- Rear half of a toy robot's pelvis, which carries two leg servos and both hip bearings.
- Datum: midway between the hips on the seam plane; x sideways, y up, z forward. Hip points at x = ±25; the hip axes rise outward by 8°. "Inboard" is along those axes.
- Front half: 4.4 mm bosses reach z = −0.8 at (±24.8, 16.8) and (0, −10.6), for 2 mm screws.
- Hip bushes: 16.1 mm neck, 14.3 to 15.8 mm inboard, between 18 mm flanges.
- Hip gears: 21.6 mm over the tips, 16.9 to 20.3 mm inboard, then a 7.85 mm journal to 22.6 mm.
- Servos, 15 × 12 × 23 mm: 1.15 to 16.15 mm inboard, centred 18.2 mm above the hip axis and reaching z = −11.5. Their leads leave at the back.
- Servo pinions: 20 mm over the tips, 16.45 to 20.25 mm inboard, centred 18.2 mm above the hip axis at z = 6.
- Thighs need the space from 14.3 mm inboard outward, up to 10.3 mm above the axis.
- Waist band: 61.4 × 38.6 mm inside, y = 17.8 to 22.9.
- Torso floor: y = 23 to 25.2, opening 49.3 × 33.5 mm; 18 wires come down through it.
- Tooth force 27 N at stall. 30,000 a year.

If the pelvis splits front to back through the hip axes, bushes, gears and servos all drop in from the front, and closing the two halves makes the bearings. This half is moulded in ABS with 2 mm walls, drawn backward. Solid corners beside the outer screw wells would be up to 5 mm thick, sink and take about six times as long to cool as the walls. They are therefore cored from the seam to within 2 mm of the back, which leaves about 1.1 mm round each well and 1.2 mm outside. A 1.2 mm web ties each of these wells to the turret's wall.

A 16.14 mm seat closes on each bush's neck, and the bush's flanges keep it in place. The gear lies inboard of the bush and its 27 N would tilt the shaft, so a 1.8 mm rib with an 8 mm half bore carries the inner journal.

Ribs form a pocket for each servo with 0.05 mm of play on the faces that take its torque. A 1.3 mm deep duct behind each servo lets its lead out.

Above the seat for the waist band, half of a 49 × 33.2 mm turret passes the torso's floor, and a flange that stands out 1.5 mm over that floor holds the legs on. An opening 7 mm wide, reaching 9.5 mm back from the seam, takes the wires. The screws enter from behind in wells.

The part in build123d (millimetres):

```python
"""Pelvis back."""

import math
from build123d import *

SIDES = (1, -1)  # left and right, outer and inner, or front and back
CENTRE = (0, 0)


def oblong(x0, x1, y0, y1, r=0):
    (x0, x1), (y0, y1) = sorted((x0, x1)), sorted((y0, y1))
    return [(x0, y0, r), (x1, y0, r), (x1, y1, r), (x0, y1, r)]


def paired(half):
    """The right half of an outline, from the bottom up, with its mirror image."""
    return half + [(-x, y, r) for x, y, r in reversed(half) if x]


def both(*points):
    """Each point, and its mirror image across x = 0."""
    return [(s * x, y) for x, y in points for s in SIDES]


RIB_DRAFT = 0.7
PIN_DRAFT = 0.55
BODY_WALL = 2.2
LEG_WALL = 2.0
RIB = 1.2
FIT = 0.1  # play a side round what lies still
RUN = 0.15  # play a side round what turns
LEAD_IN = 0.3
GRIP = 0.04  # play of the bush's neck in its seat, on the diameter
PILOT_D = 1.6
CLEAR_D = 2.3
WELL_D = 4.4
BOSS_D, WELL_BOSS_D, WELL_FLOOR, SPIGOT = 4.4, 6.6, 1.5, 0.8
SERVO_W, SERVO_H, SERVO_NOSE, SERVO_TAIL = 12, 15, 5.5, 17.5
HIP_X = 25
SPLAY = 8
DUCT_W = 1.3
WIRE_NOTCH = 1.4
HIP_MODULE, HIP_TEETH, HIP_PINION_TEETH, HIP_FACE = 0.8, 25, 23, 3.8
HIP_CENTRES = HIP_MODULE * (HIP_TEETH + HIP_PINION_TEETH) / 2
HIP_SERVO_AT = (-6, math.sqrt(HIP_CENTRES ** 2 - 6 ** 2))
CROTCH_SIDE, HIP_ROOF = -14.3, 10.3
HIP_GEAR = CROTCH_SIDE - LEG_WALL - RUN
HIP_SERVO_TOP = HIP_GEAR + 0.3
CORE_D = 18
CORE_NECK_D = 16.1
CORE_GROOVE = 1.5
CORE_FLANGE = 0.9
HIP_THRUST = CROTCH_SIDE - CORE_GROOVE - CORE_FLANGE
HIP_STUB_D, HIP_STUB_RIB, TIP_PLAY = 8, (-22.5, -20.7), 0.6  # the hip's second bearing
PELVIS_HALF, PELVIS_DEPTH, PELVIS_R = 32.5, 21, 11
CROTCH_R, CROTCH_CENTRE, CROTCH_LEAN, CROTCH_EDGE = 13, -2.7, 22, 2.2
BAND_LOW, BAND_HIGH, BAND_T = 17.8, 22.9, 1.6
TURRET_HALF, TURRET_DEPTH, TURRET_TOP, TURRET_FLANGE = 24.5, 16.6, 27.9, 1.5  # inside the torso
PELVIS_SCREWS = [*both((24.8, 16.8)), (0, -10.6)]


def inset(corners, by):
    """Corners (x, y, radius), counter-clockwise, with every side moved inward."""
    out = []
    for a, b, c in zip(corners[-1:] + corners[:-1], corners, corners[1:] + corners[:1]):
        p, q = Vector(b[0] - a[0], b[1] - a[1]).normalized(), Vector(c[0] - b[0], c[1] - b[1]).normalized()
        move = Vector(-p.Y - q.Y, p.X + q.X) * (by / (1 + p.dot(q)))
        out.append((b[0] + move.X, b[1] + move.Y, b[2] and max(b[2] - by * math.copysign(1, p.cross(q).Z), 0.3)))
    return out


def outline(corners):
    """A closed wire of lines and tangent arcs."""
    turns = []
    for a, b, c in zip(corners[-1:] + corners[:-1], corners, corners[1:] + corners[:1]):
        p, q = Vector(b[0] - a[0], b[1] - a[1]), Vector(c[0] - b[0], c[1] - b[1])
        turns.append((Vector(*b[:2]), p.normalized(), q.normalized(), p.length, b[2] * math.tan(math.radians(p.get_angle(q)) / 2)))
    room = [min(1, 0.97 * t[3] / max(s[4] + t[4], 1e-9)) for s, t in zip(turns[-1:] + turns[:-1], turns)]
    ends, edges = [], []
    for k, (at, p, q, _, tangent) in enumerate(turns):
        reach = tangent * min(room[k], room[(k + 1) % len(room)])
        ends.append((at - p * reach, at + q * reach, p))
    for (a, b, way), following in zip(ends, ends[1:] + ends[:1]):
        edges += ([Edge.make_tangent_arc(a, way, b)] if a != b else []) + [Edge.make_line(b, following[0])]
    return Wire(edges)


def slab(corners, z0, z1, draft=RIB_DRAFT):
    """The outline at z0, which grows by the draft toward z1."""
    if not draft:
        return Solid.extrude(Face(Pos(Z=z0) * outline(corners)), (0, 0, z1 - z0))
    grown = inset(corners, -abs(z1 - z0) * math.tan(math.radians(draft)))
    return Solid.make_loft([Pos(Z=z0) * outline(corners), Pos(Z=z1) * outline(grown)], ruled=True)


def post(at, d, z0, z1, draft=RIB_DRAFT):
    """A round of diameter d at z0, which grows by the draft toward z1."""
    base = Plane((*at, z0), x_dir=(0.6, 0.8, 0), z_dir=(0, 0, z1 - z0))
    if not draft:
        return Solid.make_cylinder(d / 2, abs(z1 - z0), base)
    return Solid.make_cone(d / 2, d / 2 + abs(z1 - z0) * math.tan(math.radians(draft)), abs(z1 - z0), base)


def peg(at, d, tip, root, draft=0):
    """A pin, spigot or journal with a lead-in at its tip."""
    pin = post(at, d, tip, root, draft)
    return pin.chamfer(LEAD_IN, None, [min(pin.edges(), key=lambda e: abs(e.center().Z - tip))])


def pilots(points, tip, end):
    mouth = tip + math.copysign(LEAD_IN, end - tip)
    return [hole for p in points for hole in (post(p, PILOT_D, mouth, end, -PIN_DRAFT), post(p, PILOT_D, mouth, tip, 30))]


def well_holes(points, seat, out):
    """Screw wells that open at out: the other boss's tip sits in a counterbore at seat."""
    s = math.copysign(1, out - seat)
    return [hole for p in points for hole in (post(p, WELL_D, seat + s * WELL_FLOOR, out), post(p, CLEAR_D, seat, seat + s * WELL_FLOOR, 0),
                                             post(p, BOSS_D + 2 * FIT, seat, seat - s * 2 * SPIGOT, 0))]


def waist_plan(half, depth, r, low, high):
    """A rounded plan, with draft toward front and back, from low to high."""
    lean = 0.4
    return Rot(X=-90) * slab([(half - lean, -depth, r), (half, 0, 0), (half - lean, depth, r), (lean - half, depth, r), (-half, 0, 0), (lean - half, -depth, r)], low, high, 0)


def leg_plane(s):
    """Seen from the front: x along the hip's axis, y up the leg."""
    return Pos(X=s * HIP_X) * Rot(Z=s * SPLAY)


def hip_bay(s, along, up, z0, z1, draft=RIB_DRAFT, r=0):
    return leg_plane(s) * slab(oblong(s * along[0], s * along[1], *up, r), z0, z1, draft)


def tier(side, half, depth, r, low, high):
    return waist_plan(half, depth, r, low - 1, high + 1) & slab(oblong(-40, 40, low, high), 0, side * 25, -RIB_DRAFT)


def pelvis_body(side, wall=0.0):
    """Crotch, skirt, the seat of the waist band, and the turret that the torso grips."""
    apex = CROTCH_CENTRE - CROTCH_R / math.sin(math.radians(CROTCH_LEAN))
    profile = inset(paired([(0, apex, CROTCH_R), (PELVIS_DEPTH + 0.3, apex + (PELVIS_DEPTH + 0.3) / math.tan(math.radians(CROTCH_LEAN)), 12), (PELVIS_DEPTH + 0.3, 30, 0)]), wall)
    skirt = tier(side, PELVIS_HALF - wall, PELVIS_DEPTH - wall, PELVIS_R - wall, -20, BAND_LOW - wall) & (Rot(Y=90) * slab(profile, -40, 40, 0))
    bays = [hip_bay(s, (CROTCH_SIDE - wall, 30), (-30, HIP_ROOF + wall), 0, side * 25, r=2.5 + wall) for s in SIDES]
    blank, skirt = skirt, skirt.cut(*bays)
    if not wall:
        skirt = skirt.solid().fillet(CROTCH_EDGE, [e for e in new_edges(blank, *bays, combined=skirt) if abs(e.center().Z) > 0.1])
    seat = tier(side, PELVIS_HALF - BAND_T - 0.4 - wall, PELVIS_DEPTH - BAND_T - 0.4 - wall, PELVIS_R - BAND_T - wall, BAND_LOW - 3.6, BAND_HIGH - wall)
    return skirt.fuse(seat, tier(side, TURRET_HALF - wall, TURRET_DEPTH - wall, 4 - wall, BAND_LOW, TURRET_TOP - wall))


def along_hip(s, shape):
    return leg_plane(s) * Rot(Y=90 * s) * shape


def hip_bore(s):
    """The close seat of the bush, with the rooms of its two flanges and of the gear."""
    flange, tips = CROTCH_SIDE - CORE_GROOVE, HIP_MODULE * (HIP_TEETH + 2) + 2 * TIP_PLAY
    return along_hip(s, post(CENTRE, CORE_NECK_D + GRIP, flange, CROTCH_SIDE + 0.5, 0).fuse(
        post(CENTRE, CORE_D + FIT, CROTCH_SIDE, CROTCH_SIDE + 1, 0), post(CENTRE, CORE_D + FIT, HIP_THRUST, flange, 0), post(CENTRE, tips, HIP_GEAR - HIP_FACE - 0.2, HIP_THRUST + FIT, 0)))


def hip_pinion_room(s):
    """In the front half, round the tips of the pinion."""
    (back, up), r = HIP_SERVO_AT, HIP_MODULE * (HIP_PINION_TEETH + 2) / 2 + TIP_PLAY
    along = HIP_GEAR - HIP_FACE - TIP_PLAY, HIP_GEAR + 0.1
    nose = along_hip(s, post((s * back, up), 2 * r, along[0] - 1, along[1] + 1, 0)) + hip_bay(s, (along[0] - 1, along[1] + 1), (up - r, up + r), -back, 0)
    return nose & hip_bay(s, along, (up - r - 1, up + r + 1), 0, 18, -PIN_DRAFT)


def waist_hole(side):
    return slab(oblong(-3.5, 3.5, TURRET_TOP - 4, TURRET_TOP + 1), 7 if side > 0 else -9.5, 0)


def well_rooms(side):
    """In the back half, core the corners beside the outer screw wells; the band's seat is as thin as a rib there."""
    seat = tier(side, PELVIS_HALF - BAND_T - 0.4 - RIB, PELVIS_DEPTH - BAND_T - 0.4 - LEG_WALL, PELVIS_R - BAND_T - RIB, BAND_LOW - 3, BAND_HIGH - RIB)
    return [seat & slab(oblong(s * (TURRET_HALF - RIB / 2), s * 40, 0, 40), 0, side * 25, -RIB_DRAFT) for s in SIDES]


side = -1

root, low, high = side * 24, HIP_SERVO_AT[1] - SERVO_W / 2, HIP_SERVO_AT[1] + SERVO_W / 2
back, reach = HIP_SERVO_TOP + SERVO_H, side * ((SERVO_NOSE + SERVO_TAIL) / 2 + FIT)
ribs = [hip_bay(s, (x, x + RIB), (low - 2, high + 4), 0, root) for s in SIDES for x in (HIP_SERVO_TOP + 2, back - 3.5)]
ribs += [hip_bay(s, HIP_STUB_RIB, (-20, HIP_STUB_D / 2 + 1.6), 0, root, PIN_DRAFT) for s in SIDES]
if side < 0:
    ribs += [slab(oblong(-4.6, 4.6, -20, PELVIS_SCREWS[2][1] + 2), 0, root), *(hip_bay(s, (HIP_SERVO_TOP - 1.5, HIP_SERVO_TOP + 0.5), (high - 4, high + 5), -6, root) for s in SIDES)]
ribs += [post(p, BOSS_D if side > 0 else WELL_BOSS_D, 0, root) for p in PELVIS_SCREWS]
ribs += [slab(oblong(0.84 * x, x, y - RIB / 2, y + RIB / 2) if side > 0 else oblong(math.copysign(TURRET_HALF - RIB, x), math.copysign(TURRET_HALF, x), y, y + 5), 0, root)
         for x, y in PELVIS_SCREWS[:2]]  # behind, a web from each outer well to the turret's wall
with BuildPart() as half:
    add(pelvis_body(side))
    add(tier(side, TURRET_HALF + TURRET_FLANGE, TURRET_DEPTH + TURRET_FLANGE, 5, BAND_HIGH + BODY_WALL + 0.3, TURRET_TOP))
    add(pelvis_body(side, LEG_WALL).fuse(*well_rooms(side)).cut(*ribs), mode=Mode.SUBTRACT)
    add([*(hip_bay(s, (HIP_SERVO_TOP - 0.05, back + 0.05), (low - 0.05, high + 0.05), reach, 0, 0.5) for s in SIDES), *(hip_bore(s) for s in SIDES), waist_hole(side),
         *(along_hip(s, post(CENTRE, HIP_STUB_D, HIP_STUB_RIB[0] - 0.5, HIP_STUB_RIB[1] + 0.5, 0)) for s in SIDES)], mode=Mode.SUBTRACT)
    if side > 0:
        add([peg(p, BOSS_D, -SPIGOT, 0) for p in PELVIS_SCREWS])
        add([*pilots(PELVIS_SCREWS, -SPIGOT, 7), *(hip_pinion_room(s) for s in SIDES)], mode=Mode.SUBTRACT)
    else:
        ducts = [hip_bay(s, (HIP_SERVO_TOP + 1, back), (HIP_SERVO_AT[1] - WIRE_NOTCH, HIP_SERVO_AT[1] + WIRE_NOTCH), reach - DUCT_W, 0) for s in SIDES]
        add([*well_holes(PELVIS_SCREWS, -SPIGOT, root), *ducts], mode=Mode.SUBTRACT)

result = half.part
```
